This plate holds the upper bearing of a camera aircraft's steered nose leg, and the servo that turns it. Datum: steering axis, x aft, y to the right.

- Two upright frames, 6 thick, face each other at x −58 and x 42. Each has slots 20.2 wide and 6.4 high at y ±58.
- The pod's shell leaves about 81 each side of the middle at the front frame and 98 at the rear one.
- The leg turns in a flanged plastic bush, 14 outside.
- Servo: case 40.4 × 20, standing across the pod, ears screwed down on 49.5 × 10. Output axis at x 27.8, y −42.8; the case's middle lies 10.1 nearer the centreline.

A 3 g landing with drag pushes the bush sideways with about 500 N. The servo stalls at 2 N m. Its arm, 22 long, turns an equal lever on the leg through a rod parallel to the line between the two axes; in mid-travel the arm is square to the rod and points forward and to the left. Dry inside, some damp. 30 a year.

The 500 N acts in the plane of the plate, so a flat sheet that reaches both frames and the shell does the job. I cut it from 6 mm plywood by laser and seal it. On the bush that gives 500 / (14 × 6) = 6 MPa, which plywood bears.

Tabs 20 mm wide at y ±58 enter the frames' slots and set the plate's height and place before the glue dries. The outline follows the shell less a glue line.

The bush hole is reamed to 13.95, a light press for the 14 mm bush. The servo drops through a window of 20.5 × 40.9, a quarter of a millimetre clear all round. Its ears rest on the wood, over four 2.3 mm pilot holes for tapping screws. At stall in mid-travel the rod loads the arm with 2 / 0.022 = 91 N, on a line 27.5 mm from the case's middle. The twist puts 91 × 27.5 / 49.5 = 51 N on each end and the rod's force itself 45 N, so the worse end takes at most 96 N. That is 48 N a screw, or 48 / (2.9 × 6) = 3 MPa on the plywood, which it bears.

The part in build123d (millimetres):

```python
"""Upper nose plate. x runs aft from the pod's nose, so the steering axis stands at x = 180; the underside lies on z = 0."""

import math
from bisect import bisect
from functools import cache
from itertools import accumulate
from types import SimpleNamespace as Sizes
from build123d import *

CUT = Mode.SUBTRACT
LEFT, RIGHT = -1, 1
SIDES = (LEFT, RIGHT)
BOND, SEAM = 0.15, 0.09  # glue line; what a formed sheet stands back from each seam
PLY, HEAVY_PLY = 6, 9
PILOT = {2.2: 1.7, 2.9: 2.3}  # pilot holes of tapping screws
POD = [(0, 4, 331, 339, 2, 2), (4, 16, 318, 353, 2, 2), (15, 32, 303, 370, 2, 2), (45, 55, 285, 399, 2.2, 2.1),
       (100, 78, 271, 431, 2.5, 2.2), (165, 93, 264, 455, 2.8, 2.3), (220, 101, 261, 470, 3, 2.4),
       (320, 108, 259, 486, 3.5, 2.5), (430, 110, 258, 494, 4, 2.6), (560, 110, 258, 497, 4.5, 2.8),
       (750, 110, 258, 494, 5, 3.5), (900, 109, 260, 487, 5.5, 4.5), (1050, 106, 264, 477, 6, 5.5),
       (1166, 102, 268, 470, 6, 6), (1230, 100, 270, 466, 6, 6)]
POD_LENGTH = 1166
POD_WALL = 2.5
POD_DRAFT = 0.035
HATCH_SILL = 425
SADDLE_Z = 454
GEAR_SEAT = 276
FRAMES = {"front": (116, PLY, HATCH_SILL - PLY, [(40, 312, 337), (40, 362, 400)]),
          "nose": (222, PLY, HATCH_SILL - PLY, [(58, 312, 337), (62, 362, 405)]),
          "battery": (470, PLY, HATCH_SILL - PLY, [(84, 334, 407)]),
          "spar": (724, PLY, None, []),  # it walls the tank off from packs and boards
          "gear": (1008, PLY, SADDLE_Z - HEAVY_PLY, [(84, 316, 372), (48, 397, 435)]),
          "firewall": (POD_LENGTH - HEAVY_PLY, HEAVY_PLY, None, [])}
DECKS = {"lower nose": ("front", "nose", 289, HEAVY_PLY, 20), "upper nose": ("front", "nose", 346, PLY, 58),
         "battery": ("nose", "battery", 280, PLY, 50), "turret": ("battery", "spar", 316, PLY, 50),
         "tank": ("spar", "gear", 274, PLY, 42), "gear": ("gear", "firewall", GEAR_SEAT, HEAVY_PLY, 14),
         "throttle": ("gear", "firewall", 382, PLY, 50), "wing": ("spar", "firewall", SADDLE_Z - HEAVY_PLY, HEAVY_PLY, 35),
         "coaming": (FRAMES["front"][0], "spar", HATCH_SILL - PLY, PLY, None)}
TAB = 20
SERVO = Sizes(long=40.4, wide=20, ears=54.5, ear=2.5, holes=(49.5, 10), hole=3.4, up=10, down=26.7, axis=10.1)
ROD_END_FEMALE_H = 21  # ball's centre to the end of the shank
ROD_HELD = 8
RODS = {"aileron": 70, "elevator": 40, "rudder": 60, "steering": 25, "throttle": 90}
STEER_X = 180
STEER_LINK = -57
LEG_BUSH = Sizes(d=14, seat=13.95, long=9, flange=20, t=1)
Y = Vector(0, 1, 0)
Z = Vector(0, 0, 1)


def oblong(x, y, w, h):
    return [(x - w / 2, y - h / 2), (x + w / 2, y - h / 2), (x + w / 2, y + h / 2), (x - w / 2, y + h / 2)]


def circle_of(count, d, first=0):
    return [(d / 2 * math.cos(a), d / 2 * math.sin(a)) for a in (math.radians(first + 360 * k / count) for k in range(count))]


def at(origin, z=Z, x=None):
    return Location(Plane(origin=origin, x_dir=x, z_dir=z))


def spot(place, *point):
    return (place * Pos(*point)).position


def pod_rows(wall, count=30):
    """Sections on curves through the POD rows, closer together at the nose, set in by wall."""
    steps = [math.hypot(b[0] - a[0], b[1] - a[1]) for a, b in zip(POD, POD[1:])]
    rates = [[(v - u) / h for u, v in zip(a, b)] for a, b, h in zip(POD, POD[1:], steps)]
    slopes = [rates[0], *([2 * p * q / (p + q) if p * q > 0 else 0 for p, q in zip(a, b)] for a, b in zip(rates, rates[1:])), rates[-1]]
    run = [0, *accumulate(steps)]

    def row(s):
        k = max(0, min(bisect(run, s) - 1, len(steps) - 1))
        h, t = steps[k], (s - run[k]) / steps[k]
        return [(1 + 2 * t) * (1 - t) ** 2 * a + t * (1 - t) ** 2 * h * p + t * t * (3 - 2 * t) * b + t * t * (t - 1) * h * q
                for a, b, p, q in zip(POD[k], POD[k + 1], slopes[k], slopes[k + 1])]

    for i in range(count):
        s = run[-1] * (i / (count - 1)) ** 1.6
        here, a, b = row(s), row(s - 0.5), row(s + 0.5)
        flare = [way * (b[j] - a[j]) / (b[0] - a[0]) for j, way in ((1, 1), (2, -1), (3, 1))]
        back = wall * math.sin(math.atan(flare[0]))
        inset = [wall * math.hypot(1, m) - m * back for m in flare]
        yield here[0] + back, here[1] - inset[0], here[2] + inset[1], here[3] - inset[2], here[4], here[5]


def flank(x, half, belly, top, full_below, full_above, side, spans=14):
    """One side of a section, from the belly's seam to the top's."""
    fine = []
    for k in range(401):
        turn, power = k * math.pi / 400, 2 / (full_below if k < 200 else full_above)
        out = half * math.sin(turn) ** power if 0 < k < 400 else 0
        drop = ((top - belly) / 2 - POD_DRAFT * out) * math.copysign(abs(math.cos(turn)) ** power, math.cos(turn))
        fine.append(Vector(x, side * out, (belly + top) / 2 - drop))
    run = [0, *accumulate((b - a).length for a, b in zip(fine, fine[1:]))]
    spots = [(bisect(run, s) - 1, s) for s in (run[-1] * k / spans for k in range(1, spans))]
    points = [fine[0], *(fine[i] + (fine[i + 1] - fine[i]) * ((s - run[i]) / (run[i + 1] - run[i])) for i, s in spots), fine[-1]]
    ways = [Vector(0, way * side, POD_DRAFT).normalized() * run[-1] / spans for way in (1, -1)]
    return Edge.make_spline(points, ways, parameters=list(range(spans + 1)), scale=False)


@cache
def pod(wall=0):
    return Solid.make_loft([Wire([flank(*row, side) for side in SIDES]) for row in pod_rows(wall)])


def pod_wall(start, way, wall=POD_WALL):
    """Where a ray from inside meets the pod, and the outward normal there."""
    return max(pod(wall).find_intersection_points(Axis(start, way)), key=lambda hit: (hit[0] - Vector(start)).dot(way))


def pod_room(starts, way):
    """How far a plate may reach along way from each of starts, leaving its glue line."""
    hits = [(Vector(start), *pod_wall(start, way)) for start in starts]
    return min((point - start).length + SEAM * way.Y - BOND * abs(normal.dot(way)) for start, point, normal in hits)


def deck_top(name):
    return DECKS[name][2] + DECKS[name][3]


def deck(name, holes=(), windows=()):
    """A level plate between two frames. holes: (x, y, d); windows: (x, y, length, width, corner radius)."""
    ahead, behind, z, t, tab = DECKS[name]
    x0, x1 = sum(FRAMES[ahead][:2]) if ahead in FRAMES else ahead, FRAMES[behind][0]
    edge = [(x, pod_room([(x, 0, z), (x, 0, z + t)], Y)) for x in (x0 + (x1 - x0) * (k / 14) ** 1.5 for k in range(15))]
    with BuildPart() as plate:
        with BuildSketch():
            with BuildLine():
                Spline(*edge)
                mirror(about=Plane.XZ)
                for x, y in (edge[0], edge[-1]):
                    Line((x, -y), (x, y))
            make_face()
            for end in (ahead, behind):
                if tab and end in FRAMES:
                    with Locations(*[(FRAMES[end][0] + FRAMES[end][1] / 2, side * tab) for side in SIDES]):
                        Rectangle(FRAMES[end][1], TAB)
            for x, y, long, wide, radius in windows:
                with Locations((x, y)):
                    RectangleRounded(long, wide, radius, mode=CUT)
            for x, y, d in holes:
                with Locations((x, y)):
                    Circle(d / 2, mode=CUT)
        extrude(amount=t)
    return plate.part


def link_length(name):
    return RODS[name] + 2 * (ROD_END_FEMALE_H - ROD_HELD)


def servo_holes(size):
    return oblong(size.axis - size.long / 2, 0, *size.holes)


def steering_servo():
    """It stands across the pod, beside the leg."""
    x, y = circle_of(1, 2 * link_length("steering"), STEER_LINK)[0]
    return at((STEER_X + x, y, deck_top("upper nose")), Z, -Y)


def servo_seat(place, across=False):
    """Pilot holes and window for a standard servo that stands at place."""
    middle, size = spot(place, SERVO.axis - SERVO.long / 2, 0), (SERVO.long + 0.5, SERVO.wide + 0.5)
    return ([(hole.X, hole.Y, PILOT[2.9]) for hole in (spot(place, u, v) for u, v in servo_holes(SERVO))],
            [(middle.X, middle.Y, *(size[::-1] if across else size), 0.5)])


holes, windows = servo_seat(steering_servo(), across=True)

result = deck("upper nose", holes + [(STEER_X, 0, LEG_BUSH.seat)], windows)
```
